A servo motor's rotor shaft turns at up to 7,500 rpm, passes 11.3 N m and takes a 300 N belt pull anywhere on its drive end, 14 k6 and 30 mm long with an M5 thread. Back from the shoulder behind that end come a lip seal on 17 mm (1 to 6 mm), a 17 mm bearing (8 to 20 mm) held by a 0.3 mm shim and a 1 mm circlip, a rotor pack of 22 H7 bore (35.5 to 135.5 mm) bonded on, with three 3 x 3 x 16 mm keys centred at 55.5, 85.5 and 115.5 mm and 126.7° apart, a free 16 mm seat for a later brake, a 12 mm bearing (178 to 188 mm), and an encoder on a 1:10 taper, 10 mm across at 195 mm and 13 mm long, drawn up by an M4 screw. The yearly need is 5,000.

With the belt at the tip, the root of the 14 mm end sees 300 × 30 = 9,000 N mm, or 33 MPa in bending, plus 21 MPa in torsion. C45 carries that easily, and it can be hardened where the seal's lip runs.

The diameters step down both ways from a 26 mm collar. The rotor pack slides on from the rear against the collar, and each bearing meets its own shoulder. The pack's seat is 21.98 mm, which leaves room for the bond. The keyways are 1.8 mm deep.

I turn the shaft from bar, then grind the end, journals, pack seat and taper between centres, so that they share one axis. The tapped hole in each end has a 60° mouth that serves as the centre. Undercuts 1.5 mm wide at the collar and at both bearings' shoulders let the grinding wheel run out.

The model, in build123d:

```python
"""Shaft."""

import math
from functools import cache
from build123d import *

FLANGE_T = 7
HOUSING_L = 138
SEAM = -FLANGE_T - HOUSING_L
LEAD_IN = 0.5
TAP_DRILL = {2.5: 2.05, 3: 2.5, 4: 3.3, 5: 4.2}
POINT = 140  # drill point
SHEET_T, SHEETS, STACK_FRONT = 0.5, 180, -40.5
STACK_L = SHEET_T * SHEETS
STACK_REAR = STACK_FRONT - STACK_L
SLOTS = 18
SLOT_PITCH = 360 / SLOTS
POLES = 6
CORES = 3
CORE_BORE = 22
CORE_L = STACK_L / CORES
SKEW = SLOT_PITCH / CORES
END_RING_L = 5
KEY_W = 3
KEY_L = 16
KEY_SUNK = 1.8
CORE_STATIONS = [STACK_REAR + k * CORE_L for k in range(CORES)]
CORE_TURNS = [(k - 1) * (2 * 360 / POLES + SKEW) for k in range(CORES)]
FRONT_BEARING, FRONT_BEARING_AT = (17, 40, 12, 24.4), -20  # 6203, fixed
REAR_BEARING, REAR_BEARING_AT = (12, 32, 10, 18.4), -188  # 6201, sliding
SHIM_T = 0.3
SHAFT_CLIP_T, SHAFT_CLIP_SLOT, SHAFT_CLIP_D = 1, 1.1, 16.2  # DIN 471
FRONT_STOP = FRONT_BEARING_AT + FRONT_BEARING[2]
SHAFT_CLIP_AT = FRONT_STOP + SHIM_T + SHAFT_CLIP_T
END_D, END_L, END_THREAD, END_DRILL = 14, 30, 12.5, 17
SHOULDER_D, COLLAR_D, COLLAR_L, BRAKE_SEAT_D = 21, 26, 4, 16
TAPER_D, TAPER_AT, TAPER_L, TAPER_THREAD, TAPER_DRILL = 10, -195, 13, 10, 13
K6_OVER, CENTRE_OVER = 0.01, 1.5  # the end and both journals are k6
CORE_PLAY = 0.02  # cores and end rings are bonded, as a press fit would burst a core at its keyway
SHAFT_REAR = TAPER_AT - TAPER_L
COLLAR_AT = STACK_FRONT + END_RING_L
CORE_SEAT_END = STACK_REAR - END_RING_L - 2
WALL_AT = REAR_BEARING_AT + REAR_BEARING[2] - SEAM
TOP = (Align.CENTER, Align.CENTER, Align.MAX)


def tan(degrees):
    return math.tan(math.radians(degrees))


def half_section(points, plane=Plane.XZ):
    """A closed outline through (radius, z) or (radius, z, corner radius)."""
    with BuildSketch(plane) as outline:
        with BuildLine():
            Polyline(*[p[:2] for p in points], close=True)
        make_face()
        for p in points:
            if len(p) > 2:
                fillet(outline.vertices().sort_by_distance(p[:2])[0], p[2])
    return outline.sketch


@cache
def blind_hole(d, depth, thread=0, thread_depth=0):
    """What a drill, and a tap after it, take out below z = 0."""
    mouth = [(thread / 2, 0), (thread / 2, -thread_depth), (d / 2, -thread_depth)] if thread else [(d / 2, 0)]
    with BuildPart() as hole:
        revolve(half_section([(0, 0), *mouth, (d / 2, -depth), (0, -depth - d / 2 / tan(POINT / 2))]), Axis.Z)
    return hole.part


def tapped_hole(d, thread_depth, drill_depth):
    return blind_hole(TAP_DRILL[d], drill_depth, d, thread_depth)


def shaft_lines(stock=0):
    """The shaft's outline from each end to the collar, as (radius, z), with stock on the seats that are ground."""
    end, front, seat, rear = (END_D + K6_OVER) / 2, (FRONT_BEARING[0] + K6_OVER) / 2, (CORE_BORE - CORE_PLAY) / 2, (REAR_BEARING[0] + K6_OVER) / 2
    collar, stop = COLLAR_AT + COLLAR_L, REAR_BEARING_AT + REAR_BEARING[2]
    drive = [(end - 1, END_L), (end + stock, END_L - 1 - stock), (end + stock, 0), (front - 0.4, 0), (front + stock, -1.5 - 3 * stock), (front + stock, FRONT_BEARING_AT), (SHOULDER_D / 2, FRONT_BEARING_AT), (SHOULDER_D / 2, collar),
             (COLLAR_D / 2 - LEAD_IN, collar), (COLLAR_D / 2, collar - LEAD_IN), (COLLAR_D / 2, COLLAR_AT)]
    tip = (TAPER_D - TAPER_L / 10) / 2
    back = [(tip - 0.3, SHAFT_REAR), (tip + 0.015 + stock, SHAFT_REAR + 0.3 + stock), (TAPER_D / 2 + stock, TAPER_AT), (TAPER_D / 2 + stock, REAR_BEARING_AT - 1), (rear - 0.35, REAR_BEARING_AT - 1),
            (rear + stock, REAR_BEARING_AT + 3 * stock), (rear + stock, stop), (BRAKE_SEAT_D / 2, stop), (BRAKE_SEAT_D / 2, CORE_SEAT_END), (seat - 0.5, CORE_SEAT_END),
            (seat + stock, CORE_SEAT_END + 1.5 + 3 * stock), (seat + stock, COLLAR_AT), (COLLAR_D / 2, COLLAR_AT)]
    return drive, back


UNDERCUT_W, UNDERCUT_DEPTH = 1.5, 0.4  # run-outs for the grinding wheel
DRIVE_GROOVES = [(SHAFT_CLIP_D, SHAFT_CLIP_AT - SHAFT_CLIP_SLOT, SHAFT_CLIP_AT), (FRONT_BEARING[0] - UNDERCUT_DEPTH, FRONT_BEARING_AT, FRONT_BEARING_AT + UNDERCUT_W)]
BACK_GROOVES = [(REAR_BEARING[0] - UNDERCUT_DEPTH, SEAM + WALL_AT - UNDERCUT_W, SEAM + WALL_AT), (CORE_BORE - UNDERCUT_DEPTH, COLLAR_AT - UNDERCUT_W, COLLAR_AT)]

drive, back = shaft_lines()
with BuildPart() as shaft:
    revolve(half_section([(0, END_L), *drive, *back[-2::-1], (0, SHAFT_REAR)]), Axis.Z)
    for d, a, b in DRIVE_GROOVES + BACK_GROOVES:
        revolve(half_section([(d / 2, a), (d, a), (d, b), (d / 2, b)]), Axis.Z, mode=Mode.SUBTRACT)
    # A tapped centre hole in each end
    for place, d, thread, drill in ((Pos(0, 0, END_L), 5, END_THREAD, END_DRILL), (Location((0, 0, SHAFT_REAR), (180, 0, 0)), 4, TAPER_THREAD, TAPER_DRILL)):
        with Locations(place):
            add(tapped_hole(d, thread, drill), mode=Mode.SUBTRACT)
            Cone(0, (d + CENTRE_OVER) / 2, (d + CENTRE_OVER) / 2 / tan(30), align=TOP, mode=Mode.SUBTRACT)
    for z, turn in zip(CORE_STATIONS, CORE_TURNS):
        with BuildSketch(Plane.YZ.rotated((0, 0, turn)).offset(CORE_BORE / 2 - KEY_SUNK)):
            with Locations((0, z + CORE_L / 2)):
                SlotOverall(KEY_L, KEY_W, rotation=90)
        extrude(amount=KEY_W, mode=Mode.SUBTRACT)

result = shaft.part
```
